Please design the post that carries both adjustments of a centrifugal stripping head. It stands 24 mm from the spindle between two discs 30 mm apart. Heights are from the rear disc's inner face.

- Rear disc: seat 8 H7 × 3 deep, M4 screw reaching 5.4 mm into the post.
- Front disc: seat 6 H7 × 10 deep, M4 set screw from the rim at 35.5 mm.
- Depth screw: M4 × 14, radial, at 11 mm, locked from outside by a nut 2 mm high and 8.1 across its corners.
- Return spring: 4 mm across, radial, at 19 mm. It passes through the post and is backed by an M5 × 5 plug, whose inner end stands 23 mm from the spindle and must adjust about 2 mm inward, no further.

The flyweight moves round the post. It leaves a width of 12 mm, and nothing but screw and spring may come nearer the spindle than 18 mm. Nut and plug must stay within a radius of 31 mm. At 1,350 rpm the flyweight loads screw and spring with 17 N together. Yearly need: 1,000.

The post is turned from stainless 303, then milled and cross-tapped in one holding, so that both threads stand square to the same flat. Its 10 mm body fits the 12 mm beside the flyweight and ends 19 mm from the spindle.

The flat lies 4 mm from the post's centre, on the outer side. It gives the lock nut a square seat and keeps its corners at a radius of 30.3 mm, inside the 31 allowed.

The M4 thread runs right through. The M5 thread is 7 mm deep and continues as a 4.2 mm hole: the spring passes, but the plug stops after about 2 mm. The threads are 8 mm apart, which leaves over 1 mm between the nut's corner and the plug's hole.

The body stops 0.5 mm short of the rear disc, so the 7.97 mm foot can bottom in its seat. The 5.97 mm tip is notched for the rim screw. At mid-span, 17 N bends the post with only 17 × 30 / 4 = 128 N mm.

The part in FreeCAD (millimetres):

```python
"""Stop post. Carries the depth screw and the spring's plug; +x points away from the spindle."""

import math
import FreeCAD as App
import Part
from FreeCAD import Vector

LEAD_IN = 0.3  # on shaft ends and short seats
SHOULDER_R = 0.4  # at the root of a turned shoulder
SLIP = 0.03  # taken off a shaft that slips into a reamed seat
PITCH = {3: 0.5, 4: 0.7, 5: 0.8}
HUB_DISC_X, HUB_DISC_T = 11, 10
HEAD_GAP = 30
GAP_X = HUB_DISC_X + HUB_DISC_T
POST_SEAT_D, POST_SEAT = 8, 3
POST_TIP_D = 6
POST_TIP_L = 9
POST_THREAD = 7
POST_FLAT, POST_NOTCH_W = 0.5, 5  # for the set screws
RIM_SCREW_Z = 5.5
STOP_POST_D, STOP_POST_L, STOP_POST_FLAT = 10, 29.5, 4
DEPTH_X = 32
SPRING_X = 40
PLUG_THREAD = 7
STOP_POST_THREADS = ((4, DEPTH_X, STOP_POST_FLAT + STOP_POST_D), (5, SPRING_X, PLUG_THREAD))  # size, place, depth


def circle_at(shape, d, z):
    """The round edge of that diameter and height on a turned piece."""
    circles = [e for e in shape.Edges if isinstance(e.Curve, Part.Circle)]
    return min(circles, key=lambda e: abs(e.Curve.Radius - d / 2) + abs(e.Curve.Center.z - z))


def tapped(d, depth):
    """The room of a blind tapped hole going up from z = 0: thread, core drill and its point."""
    core, floor = (d - PITCH[d]) / 2, depth + 3 * PITCH[d]
    point = core / math.tan(math.radians(59))
    thread = Part.makeCylinder(d / 2, depth)
    drill = Part.makeCylinder(core, floor - depth, Vector(0, 0, depth))
    tip = Part.makeCone(core, 0, point, Vector(0, 0, floor))
    return thread.multiFuse([drill, tip]).removeSplitter()


def turned_post(d, length):
    """A foot tapped M4, a body of these sizes behind the front disc, and a notched tip. z = 0 is the hub disc's front face."""
    shoulder = HEAD_GAP - length
    seat = Part.makeCylinder((POST_SEAT_D - SLIP) / 2, POST_SEAT + shoulder, Vector(0, 0, -POST_SEAT))
    body = Part.makeCylinder(d / 2, length, Vector(0, 0, shoulder))
    tip = Part.makeCylinder((POST_TIP_D - SLIP) / 2, POST_TIP_L, Vector(0, 0, HEAD_GAP))
    post = body.multiFuse([seat, tip]).removeSplitter()
    post = post.makeChamfer(LEAD_IN, [circle_at(post, POST_SEAT_D, -POST_SEAT), circle_at(post, POST_TIP_D, HEAD_GAP + POST_TIP_L)])
    post = post.makeFillet(SHOULDER_R, [circle_at(post, POST_SEAT_D, shoulder), circle_at(post, POST_TIP_D, HEAD_GAP)])
    notch = Part.makeBox(
        POST_TIP_D, POST_TIP_D, POST_NOTCH_W,
        Vector(POST_TIP_D / 2 - POST_FLAT, -POST_TIP_D / 2, HEAD_GAP + RIM_SCREW_Z - POST_NOTCH_W / 2),
    )
    thread = tapped(4, POST_THREAD).translated(Vector(0, 0, -POST_SEAT))
    return post.cut(notch).cut(thread)


post = turned_post(STOP_POST_D, STOP_POST_L)
# seat of the lock nut
post = post.cut(Part.makeBox(STOP_POST_D, STOP_POST_D, HEAD_GAP, Vector(STOP_POST_FLAT, -STOP_POST_D / 2, 0)))
for d, x, depth in STOP_POST_THREADS:
    start, inward = Vector(STOP_POST_FLAT, 0, x - GAP_X), Vector(-1, 0, 0)
    post = post.cut(Part.makeCylinder(d / 2, depth, start, inward))
    post = post.cut(Part.makeCylinder((d - PITCH[d]) / 2, STOP_POST_FLAT + STOP_POST_D, start, inward))

result = post.removeSplitter()
Part.show(result)
```
